Staff will run this controller with its case open, and the line filter on its mains board is live at 120 V. We need a guard over the filter that stops a hand coming down from above; 200 a year.

Four posts with M3 threads stand on the board in a rectangle of 50 × 60 mm, and their tops are 25 mm above it. Take the front left post as datum, x right and y rearward: the board runs from x = -5 to 55 and from y = -19 to 84. Plugs and a fuse holder, insulated themselves, stand at its front and rear ends and must stay reachable from above, so keep within 8 mm of the post centres. Allow for a fingertip pressing with 10 N and for air at 50 °C. The filter should stay visible.

It has to insulate, resist flame and be seen through, which points to clear flame-retardant polycarbonate. The posts already set the height, so a flat plate is enough and needs no bends: routed from 1 mm sheet, since a laser chars the edges of polycarbonate.

A 6 mm rim around the post centres makes it 62 × 72 mm. That covers the board's full width between the posts and leaves both ends open for the plugs and the fuse. The four holes are 3.5 mm for M3 screws, and the corners are rounded to 3 mm.

Taken as a strip spanning 60 mm, the plate sags 10 × 60³ / (48 × 2300 × 5.2) = 3.8 mm under a fingertip. Held only at its corners it will sag somewhat more, out of 25 mm. The sides stay open, so it guards against a hand from above and not against a finger pushed in from the side.

CAD program (CadQuery, mm):

```python
"""Mains barrier."""

import cadquery as cq

M3_CLEAR = 3.5
MAINS_SCREWS = [(x, y) for x in (-49, 1) for y in (-59, 1)]
BARRIER_T = 1
BARRIER_RIM = 6

span = cq.Vector(*MAINS_SCREWS[-1]) - cq.Vector(*MAINS_SCREWS[0])
barrier = (
    cq.Workplane("XY", origin=(span.x / 2, span.y / 2, 0))
    .rect(span.x + 2 * BARRIER_RIM, span.y + 2 * BARRIER_RIM)
    .extrude(BARRIER_T)
    .edges("|Z")
    .fillet(3)
    .faces(">Z")
    .workplane()
    .rarray(span.x, span.y, 2, 2)
    .hole(M3_CLEAR)
)

result = barrier
```
